Before a launch, a folding prop holds up the nose of the target aircraft. Its stays end in a cross bar that must butt against something on the cradle, once near each end.

Datum: the centreline of the cradle's rear shelf, on its top face. The shelf is a 40 mm wide box of aluminium 6061. With the prop up, the bar's rear edge lies 5.7 mm ahead of the datum line and 19 mm above the face. The bar reaches 194 mm from the cradle's middle. There is room between 160 and 199 mm from the middle, within the shelf's width.

Prop and stays weigh about 2.5 kg. At 9.3 g they press back with 228 N, shared by two stops. The bar leaves forwards when the prop folds. Wet, salty deck; up to 120 pieces a year.

With 114 N on each stop, strength is no issue. What counts is a flat upright face in the right place, tall enough to catch an edge 19 mm up.

A 25 × 25 × 2 mm box in 6061-T6 gives that face as bought, and its rounded corner begins only at 24 mm. I saw off 30 mm and lay the piece along the shelf, from 165 to 195 mm from the middle. That backs the bar to its very end and leaves a few millimetres at both ends for the weld beads. No torch reaches into the 5 mm at the inner end or the 4 mm at the outer one, so the block is welded on before its neighbours on both sides.

With its front face 5.7 mm ahead of the datum, the block's rear face comes 19.3 mm behind it, just on the 40 mm shelf. The bar touches well above the shelf, so a weld along the front foot does not hold it off. Square cuts are enough, and nothing needs drilling.

The part in OpenSCAD (millimetres):

```openscad
/*
Stop block, drawn about its own axis: z runs along its length, from the inner end outward, x points to the rear and y up.

The origin is the middle of the inner end: 165 mm from the cradle's middle, 6.8 mm behind the datum line and 12.5 mm above the shelf.
*/

$fn = 96;

WEB = [25, 25, 2];  // width, height, wall
STOP_BLOCK_L = 30;
SOFT_CORNER = 1;  // of an aluminium box; a steel one has twice its wall

module section(size, corner) {
    difference() {
        offset(r = corner)
            offset(delta = -corner)
                square([size[0], size[1]], center = true);
        square([size[0] - 2 * size[2], size[1] - 2 * size[2]], center = true);
    }
}

linear_extrude(height = STOP_BLOCK_L)
    section(WEB, SOFT_CORNER);
```
